A pupil must be able to open this battery cover on a toy robot's back with a thumb, lift it off and snap it shut again.

- **Datum:** x = 0 on the centre line, y to the rear, z = 0 at the shell's rim. The back's crest is at z = 18.2.
- **Recess:** 24.8 mm wide, y = 8.4 to 62.6, 1.35 mm below the arched skin. The opening inside it is 22.6 mm wide.
- **Front:** the recess goes on 12.8 mm wide to y = 3.0, then as an 8.6 mm round-ended notch to y = -4.6. A bar crosses under the notch from y = -2.5 to 1.5, level with the recess.
- **Roof edges to hold on to:** at y = 3.0, underside at z = 16.3; at y = 62.6, underside at about z = 15.9.
- **Room below:** cells reach z = 16.1 at x = ±5.5. In front of them it is free from y = 3 to 8.5, down to z = 6.
- **Load:** shaking cells push up with 1 N at about 120 Hz.
- **Number:** 1,000 a year, without slides in the tool if possible.

A cover that snaps without a tool needs a spring, and moulded ABS can include it. The door is a 1.3 mm piece of the arched skin with 0.2 mm gaps at its sides, and rests 0.9 mm on each ledge.

- **Latch:** there is depth only in front of the cells, so the spring is a hairpin there, with legs 1.35 mm thick. I estimate that a thumb frees it with about 5 N; to be tested. The cells' 1 N pushes up on the barbs' flat tops, across that movement.
- **Barbs:** two, catching 0.75 mm under the front edge. They stand on either side of the tongue, so that mould steel reaches them from above and no slide is needed.
- **Stop:** a rib in the hairpin's slot limits how far a thumb can bend it.
- **Heel:** two lugs, 4 mm wide, reach 1.6 mm under the rear roof. The door tips about this edge and lifts off.
- **Grip:** a curved ridge, 0.5 mm high, on the tongue for the nail.

CAD program (FreeCAD, mm):

```python
"""Battery door."""

import math
import FreeCAD as App
import Part
from FreeCAD import Vector

DRAFT = 1
NECK_Y, RUMP_Y, TAIL_Y = -11, 58, 78.5
NECK_W, NECK_H = 38.6, 17.2
BACK_W, BACK_H, RUMP_W = 40, 18.2, 41.5
SHOULDER_L = 14  # over which the neck swells to the back
ARCH_FULL, TAIL_FULL = 2.4, 3  # powers of the superellipses
DOOR_W, DOOR_FRONT, DOOR_REAR = 24.4, 8.6, 62.4
DOOR_T = 1.3
DOOR_GAP = 0.2
LATCH_W, LATCH_FRONT, LATCH_BACK = 12, 3.2, 8.1
LATCH_T, LATCH_SLOT, LATCH_BEND_Z = 1.35, 1.2, 9.5  # the hairpin spring gives 6.3 N/mm and lets go at about 5 N
BARB, BARB_Z, BARB_H = 0.95, 16, 3  # it catches 0.75 deep
LATCH_STOP_W, LATCH_STOP_Z, LATCH_STOP_DRAFT = 1.5, 17.3, 0.6  # a rib in the slot ends the latch's travel after 1.4
TONGUE_W = 8.2
TONGUE_TIP = -3.6
NAIL_RIDGE_W, NAIL_RIDGE_H = 1, 0.5
RIB_Y, RIB_L, RIB_W, RIB_H = 13, 7.5, 1, 0.6
DOT_ROWS, DOT_Y, DOT_PITCH_X, DOT_PITCH_Y, DOT_R, DOT_H = (5, 4, 3, 1), 15, 3, 5, 0.6, 0.35
LUG_X, LUG_W, LUG_ROOT, LUG_L, LUG_T, LUG_Z = 4.5, 4, 1.4, 1.8, 1.1, 15.6


def tan(degrees):
    return math.tan(math.radians(degrees))


def spline(points, first, last):
    """The cubic spline through points, one unit of parameter apart, with these end derivatives."""
    n = len(points) - 1
    steps = [(points[0] + first * (1 / 3), 0)]  # each pole is u - w * the next pole
    for k in range(1, n):
        before = 1 / 4 if k == 1 else 1 / 6
        after = 1 / 4 if k == n - 1 else 1 / 6
        u, w = steps[-1]
        scale = 1 / (1 - before - after - before * w)
        steps.append(((points[k] - u * before) * scale, after * scale))
    poles = [points[-1], points[-1] - last * (1 / 3)]
    for u, w in reversed(steps):
        poles.append(u - poles[-1] * w)
    poles.append(points[0])
    curve = Part.BSplineCurve()
    curve.buildFromPolesMultsKnots(poles[::-1], [4] + [1] * (n - 1) + [4], [float(k) for k in range(n + 1)], False, 3)
    return curve.toShape()


def arch(y, half, high, foot, lean):
    """One section of the skin: a superellipse that stands on z = foot and leans in from there."""
    turns = [math.pi / 2 * k / 6 for k in range(1, 7)]
    spots = [(math.cos(t), math.sin(t), (math.cos(t) ** ARCH_FULL + math.sin(t) ** ARCH_FULL) ** (-1 / ARCH_FULL)) for t in turns]
    rise = high - foot
    right = [(half, 0)] + [((half - lean * rise * s * r) * c * r, rise * s * r) for c, s, r in spots]
    points = [Vector(x, y, foot + z) for x, z in right + [(-x, z) for x, z in right[-2::-1]]]
    step = rise * math.pi / 12
    curve = spline(points, Vector(-lean, 0, 1) * step, Vector(-lean, 0, -1) * step)
    return Part.Wire([curve, Part.makeLine(points[-1], points[0])])


def dome_rows(y_wide, y_end, half, high, full):
    """Rows (y, half width, height, lean) that close the skin from y_wide to y_end."""
    rows = []
    for angle in range(0, 85, 7):
        c, s = math.cos(math.radians(angle)), math.sin(math.radians(angle))
        r = (c ** full + s ** full) ** (-1 / full)
        rows.append((y_wide + (y_end - y_wide) * s * r, half * c * r, high * c * r, tan(1.5 * DRAFT) * min(1 / c ** 1.5, 8)))
    return rows


def skin(under=0):
    """The back as a solid, or what lies so far under its surface."""
    foot, lean = -0.2 * bool(under), tan(1.5 * DRAFT)

    def blend(y, wide, narrow, share):
        return (y, (wide[0] + (narrow[0] - wide[0]) * share) / 2 - under, wide[1] + (narrow[1] - wide[1]) * share - under, lean)

    neck, back = (NECK_W, NECK_H), (BACK_W, BACK_H)
    shoulder = NECK_Y + SHOULDER_L
    back_rows = [blend(NECK_Y + SHOULDER_L * k / 4, back, neck, (1 - k / 4) ** 3) for k in range(4)]
    back_rows += [blend(shoulder + (RUMP_Y - shoulder) * k / 14, back, (RUMP_W, BACK_H), (k / 14) ** 2) for k in range(14)]
    back_rows += dome_rows(RUMP_Y, TAIL_Y - under, RUMP_W / 2 - under, BACK_H - under, TAIL_FULL)
    sections = [arch(y, half, high, foot, slope) for y, half, high, slope in back_rows]
    return Part.makeLoft(sections, True, False, False, 8)


def on_skin(body, x, y):
    """The point of the skin over (x, y)."""
    inside = body.common(Part.makeLine(Vector(x, y, 1), Vector(x, y, BACK_H + 5)))
    return Vector(x, y, max(v.Z for v in inside.Vertexes))


def door_outline():
    """The door with its latch tab and tongue, seen from above."""
    nose = TONGUE_TIP + TONGUE_W / 2
    right = [
        (TONGUE_W / 2, nose),
        (TONGUE_W / 2, LATCH_FRONT),
        (LATCH_W / 2, LATCH_FRONT),
        (LATCH_W / 2, DOOR_FRONT),
        (DOOR_W / 2, DOOR_FRONT),
        (DOOR_W / 2, DOOR_REAR),
    ]
    points = [Vector(x, y, 0) for x, y in right + [(-x, y) for x, y in right[::-1]]]
    tip = Part.Arc(points[-1], Vector(0, TONGUE_TIP, 0), points[0]).toShape()
    return Part.Face(Part.Wire(Part.makePolygon(points).Edges + [tip]))


def latch_bend_y():
    return LATCH_BACK - LATCH_T - LATCH_SLOT / 2 - (BACK_H - LATCH_BEND_Z) * tan(DRAFT)


def latch_profile(grow, top):
    """The slot of the hairpin spring seen from the side, or with grow its outside."""
    slot_front, slot_back = LATCH_FRONT + LATCH_T, LATCH_BACK - LATCH_T
    middle, radius = latch_bend_y(), LATCH_SLOT / 2 + grow
    share = (top - LATCH_BEND_Z) / (BACK_H - DOOR_T - LATCH_BEND_Z)
    front, back = middle - radius, middle + radius
    points = [
        Vector(-LATCH_W, front, LATCH_BEND_Z),
        Vector(-LATCH_W, front + (slot_front - grow - front) * share, top),
        Vector(-LATCH_W, back + (slot_back + grow - back) * share, top),
        Vector(-LATCH_W, back, LATCH_BEND_Z),
    ]
    bend = Part.Arc(points[-1], Vector(-LATCH_W, middle, LATCH_BEND_Z - radius), points[0]).toShape()
    return Part.Face(Part.Wire(Part.makePolygon(points).Edges + [bend]))


def latch_width():
    """A block as wide as the latch, whose sides lean in by DRAFT on the way down."""
    top = (LATCH_W - 0.1) / 2
    bottom = top - BACK_H * tan(DRAFT)
    corners = [(-bottom, 0), (bottom, 0), (top, BACK_H), (-top, BACK_H), (-bottom, 0)]
    profile = Part.makePolygon([Vector(x, TONGUE_TIP, z) for x, z in corners])
    return Part.Face(profile).extrude(Vector(0, DOOR_FRONT - TONGUE_TIP, 0))


def latch_stop(z, inset):
    """The section of the stop rib at z, with all its sides moved in by inset."""
    back = latch_bend_y() - LATCH_SLOT / 2
    front = back - 2 * LATCH_T
    wide = LATCH_STOP_W / 2 + 2 * LATCH_T - inset * (math.sqrt(2) + 1)
    narrow = LATCH_STOP_W / 2 - inset * (math.sqrt(2) - 1)
    corners = [(-wide, front + inset), (wide, front + inset), (narrow, back - inset), (-narrow, back - inset), (-wide, front + inset)]
    return Part.makePolygon([Vector(x, y, z) for x, y in corners])


def latch_slot():
    """The slot of the hairpin spring, less the stop rib on its front leg."""
    slot = latch_profile(0, BACK_H + 2).extrude(Vector(2 * LATCH_W, 0, 0))
    inset = (LATCH_STOP_Z - LATCH_BEND_Z) * tan(LATCH_STOP_DRAFT)
    stop = Part.makeLoft([latch_stop(LATCH_BEND_Z, 0), latch_stop(LATCH_STOP_Z, inset)], True, True)
    return slot.cut(stop)


def door_underside():
    """What hangs under the door: the latch with its two barbs, and the lugs at the heel."""
    latch = latch_profile(LATCH_T, BACK_H - DOOR_T + 0.3).extrude(Vector(2 * LATCH_W, 0, 0))
    corners = [
        (LATCH_FRONT + LATCH_T / 2, BARB_Z),
        (LATCH_FRONT - BARB, BARB_Z),
        (LATCH_FRONT - BARB, BARB_Z - 0.5),
        (LATCH_FRONT + LATCH_T, BARB_Z - BARB_H),
        (LATCH_FRONT + LATCH_T / 2, BARB_Z),
    ]
    profile = Part.makePolygon([Vector(TONGUE_W / 2 + DOOR_GAP, y, z) for y, z in corners])
    barb = Part.Face(profile).extrude(Vector(LATCH_W / 2, 0, 0))
    latch = latch.multiFuse([barb, barb.mirror(Vector(0, 0, 0), Vector(1, 0, 0))]).removeSplitter()
    latch = latch.common(latch_width())
    lugs = []
    for x in (-LUG_X, LUG_X):
        corner = Vector(x - LUG_W / 2, DOOR_REAR - LUG_ROOT, LUG_Z - LUG_T)
        lugs.append(Part.makeBox(LUG_W, LUG_ROOT + LUG_L, LUG_T, corner))
        lugs.append(Part.makeBox(LUG_W, LUG_ROOT - 0.1, LUG_T + DOOR_T + 0.2, corner))
    return latch.multiFuse(lugs).removeSplitter()


def grip_rib():
    """The straight rib across the door."""
    x, r, z = (RIB_L - RIB_W) / 2, RIB_W / 2, BACK_H - 0.6
    a, b = Vector(-x, RIB_Y - r, z), Vector(x, RIB_Y - r, z)
    c, d = Vector(x, RIB_Y + r, z), Vector(-x, RIB_Y + r, z)
    outline = Part.Wire([
        Part.makeLine(a, b),
        Part.Arc(b, Vector(x + r, RIB_Y, z), c).toShape(),
        Part.makeLine(c, d),
        Part.Arc(d, Vector(-x - r, RIB_Y, z), a).toShape(),
    ])
    return Part.Face(outline).extrude(Vector(0, 0, 0.6 + RIB_H))


def nail_ridge():
    """The curved ridge along the tip of the tongue."""
    center = Vector(0, TONGUE_TIP + TONGUE_W / 2, BACK_H - 0.8)
    radius, r = (TONGUE_W - NAIL_RIDGE_W) / 2 - 0.2, NAIL_RIDGE_W / 2
    start, end = 190, 350

    def polar(length, angle):
        return Vector(length * math.cos(math.radians(angle)), length * math.sin(math.radians(angle)), 0)

    outer = [center + polar(radius + r, angle) for angle in (start, (start + end) / 2, end)]
    inner = [center + polar(radius - r, angle) for angle in (end, (start + end) / 2, start)]
    end_cap = center + polar(radius, end) + polar(r, end + 90)
    start_cap = center + polar(radius, start) + polar(r, start - 90)
    outline = Part.Wire([
        Part.Arc(*outer).toShape(),
        Part.Arc(outer[-1], end_cap, inner[0]).toShape(),
        Part.Arc(*inner).toShape(),
        Part.Arc(inner[-1], start_cap, outer[0]).toShape(),
    ])
    return Part.Face(outline).extrude(Vector(0, 0, 0.8 + NAIL_RIDGE_H))


def door_top():
    """The skin inside the door's outline, with grip dots, rib and nail ridge."""
    body = skin()
    top = door_outline().extrude(Vector(0, 0, BACK_H + 1)).common(body)
    dot = Part.makeSphere(DOT_R).rotated(Vector(0, 0, 0), Vector(0, 1, 0), 90)
    grips = []
    for row, count in enumerate(DOT_ROWS):
        for k in range(count):
            spot = on_skin(body, (k - (count - 1) / 2) * DOT_PITCH_X, DOT_Y + row * DOT_PITCH_Y)
            grips.append(dot.translated(spot + Vector(0, 0, DOT_H - DOT_R)))
    return top.multiFuse(grips + [grip_rib(), nail_ridge()]).removeSplitter()


door = door_top().cut(skin(DOOR_T))
door = door.fuse(door_underside()).removeSplitter()
door = door.cut(latch_slot()).removeSplitter()

result = door
Part.show(result)
```
